The underside of a small RC servo needs a closure that keeps splash off the circuit board. Measured up from its outer face, it meets the housing at 2.2 mm, where the housing is 39.8 x 20.2 mm outside and 37.7 x 17.7 mm inside with a screw column in each corner. Four 2 mm screws on 35 x 15 mm, with heads 3.5 mm across and 1.2 mm high, pull with about 110 N each and may not stand proud. The board's underside lies at 4.2 mm with small parts hanging from it, and seven clipped pins at 2.54 mm pitch stand 7.3 mm to the left of the centre line, seen from the lead end with the outer face down, their row centred 4.9 mm from mid-length toward the lead. A rubber lead grommet, 6.6 mm wide, rests on the seam at one end, and sealant is laid in the seam. A round sticker, 10 mm across and 0.1 mm thick, goes on the outer face. Each servo takes one, 300,000 a year.

An ABS moulding with a 1.2 mm floor leaves 3 mm under the board for its parts. A lip 1.1 mm thick and 1.4 mm high enters the housing with 0.1 mm of play and keeps the sealant to the seam. It is interrupted at the grommet, and seven 1.8 mm pockets clear the clipped pins.

The screw heads sink into open corner recesses whose seats lie at 1.2 mm, so they end flush with the outer face. Each head bears on a ring from 2.2 to 3.5 mm across, 5.8 mm² in area, so 110 N presses with 19 MPa. That is high for ABS under lasting load, and the reason to control the driving torque.

Three small ledges end 0.3 mm below the board. They catch it if it is pushed down, but do not strain its solder joints. The gate sits in a dimple of the outer face, where its stub ends level with the surface.

The model, in CadQuery:

```python
"""Bottom cover."""

import math
import cadquery as cq

CASE_L, CASE_W, CORNER_R = 39.8, 19.8, 1.2  # nowhere longer, so that it tilts into a 40.5 x 20.5 tray opening, lead end first
COVER_H = 2.2
SEAM_Z = 24
DRAFT = 0.5
FOOT_GROW = (SEAM_Z - COVER_H) * math.tan(math.radians(DRAFT))  # the housing widens from its upper seam, at SEAM_Z, down to the cover
FOOT_W = CASE_W + 2 * FOOT_GROW
FILM = 0.1
STICKER_X, STICKER_D = -4.5, 10
DIMPLE_X, DIMPLE_D, DIMPLE_DEPTH, GATE_PIP_D = 9.3, 2.6, 0.3, 1.2
COVER_EDGE_R, HEAD_RECESS_R = 1, 2.1
ROOM_L, ROOM_W, ROOM_CORNER_R = 37.7, 17.7, 0.7  # at both seams
FLOOR_T = 1.2
DECK_Z = 23.2
DECK_T = 1.2
UNDER_DECK_Z = DECK_Z - DECK_T
MIDDLE_COLUMN_R = 2.1
LIP_PLAY = 0.1
LIP_EDGE = 0.2
COVER_LIP = (1.1, 1.4)
SCREW_GRID = (35, 15)
SCREW_SEAT_Z = 1.2
COVER_HOLE_D = 2.2
MOTOR_L = 17
BOARD_T = 0.8
BOARD_W = 17
BOARD_Z = UNDER_DECK_Z - MOTOR_L - BOARD_T
CHIP_AT = (-5.5, 6)
CHIP_PINS = 14
CHIP_PITCH = 1.27
CHIP_PIN_ROOM_D = 1.8  # pockets in the cover's lip, round the clipped ends of its outer row
LEDGES, LEDGE_SIZE, LEDGE_GAP = [(-12, -1), (5.5, -1), (5.5, 1)], (1.2, 1.6), 0.3  # x and side
GROMMET_W = 6.6


def corner_blocks(radius):
    """Four rounded blocks that reach this far inward past the screws, and out beyond the case."""
    reach = 4
    return (
        cq.Sketch()
        .rarray(SCREW_GRID[0] + reach, SCREW_GRID[1] + reach, 2, 2)
        .rect(reach + 2 * radius, reach + 2 * radius)
        .reset()
        .vertices()
        .fillet(radius)
        .reset()
    )


def room_outline(column_r, inset=0):
    """The inside of a case part, with a screw column in each corner."""
    length, width = ROOM_L - 2 * inset, ROOM_W - 2 * inset
    block_r = column_r + inset
    return (
        cq.Sketch()
        .rect(length, SCREW_GRID[1] - 2 * block_r)
        .rect(SCREW_GRID[0] - 2 * block_r, width)
        .clean()
        .vertices("not (>X or <X or >Y or <Y)")
        .fillet(column_r + min(inset, ROOM_CORNER_R))
        .reset()
        .vertices(">X or <X or >Y or <Y")
        .fillet(max(ROOM_CORNER_R - inset, ROOM_CORNER_R / 2))
        .reset()
    )


def make_bottom_cover():
    cover = (
        cq.Workplane("XY")
        .rect(CASE_L, FOOT_W)
        .extrude(COVER_H)
        .edges("|Z")
        .fillet(CORNER_R + FOOT_GROW)
        .faces("<Z")
        .edges()
        .fillet(COVER_EDGE_R)
    )
    seam = cq.Workplane("XY", origin=(0, 0, COVER_H))

    # locating lip, hollow and three ledges under the board
    lip = (
        seam.placeSketch(room_outline(MIDDLE_COLUMN_R, LIP_PLAY))
        .extrude(COVER_LIP[1])
        .faces(">Z")
        .edges()
        .chamfer(LIP_EDGE)
    )
    hollow = (
        cq.Workplane("XY", origin=(0, 0, COVER_H + COVER_LIP[1]))
        .placeSketch(room_outline(MIDDLE_COLUMN_R, LIP_PLAY + COVER_LIP[0]))
        .extrude(FLOOR_T - COVER_H - COVER_LIP[1], taper=1)
        .faces("<Z")
        .edges()
        .fillet(FLOOR_T / 4)
    )
    cover = cover.union(lip).cut(hollow)
    grommet_gap = cq.Workplane("XY", origin=(-ROOM_L / 2, 0, COVER_H)).box(
        3, GROMMET_W + 0.2, COVER_LIP[1], centered=(True, True, False)
    )
    cover = cover.cut(grommet_gap)

    # pockets in the lip for the controller's outer pins
    pockets = seam.pushPoints(chip_pins()[1::2]).circle(CHIP_PIN_ROOM_D / 2).extrude(COVER_LIP[1])
    cover = cover.cut(pockets)

    ledges = (
        cq.Workplane("XY", origin=(0, 0, FLOOR_T))
        .pushPoints([(x, side * (BOARD_W - LEDGE_SIZE[1]) / 2) for x, side in LEDGES])
        .rect(*LEDGE_SIZE)
        .extrude(BOARD_Z - LEDGE_GAP - FLOOR_T, taper=1)
    )
    cover = cover.union(ledges)

    # corner recesses for the screw heads, and the screws' holes
    recesses = cq.Workplane("XY").placeSketch(corner_blocks(HEAD_RECESS_R)).extrude(SCREW_SEAT_Z, taper=2)
    holes = cq.Workplane("XY").rarray(*SCREW_GRID, 2, 2).circle(COVER_HOLE_D / 2).extrude(COVER_H)
    cover = cover.cut(recesses).cut(holes)

    # gate dimple with its pip, and the sticker's seat
    dimple = (
        cq.Workplane("XZ", origin=(DIMPLE_X, 0, 0))
        .polyline(
            [
                (GATE_PIP_D / 2, 0),
                (DIMPLE_D / 2, 0),
                (DIMPLE_D / 2 - DIMPLE_DEPTH, DIMPLE_DEPTH),
                (GATE_PIP_D / 2 + 0.1, DIMPLE_DEPTH),
            ]
        )
        .close()
        .revolve(360, (0, 0, 0), (0, 1, 0))
    )
    sticker_seat = cq.Workplane("XY").center(STICKER_X, 0).circle(STICKER_D / 2 + 0.1).extrude(FILM)
    return cover.cut(dimple).cut(sticker_seat)


def chip_pins():
    """The controller's pins from 1 on; the odd ones stand toward the middle of the board."""
    return [
        (CHIP_AT[0] + (k - (CHIP_PINS - 1) / 2) * CHIP_PITCH, CHIP_AT[1] + (CHIP_PITCH if k % 2 else -CHIP_PITCH))
        for k in range(CHIP_PINS)
    ]


result = make_bottom_cover()
```
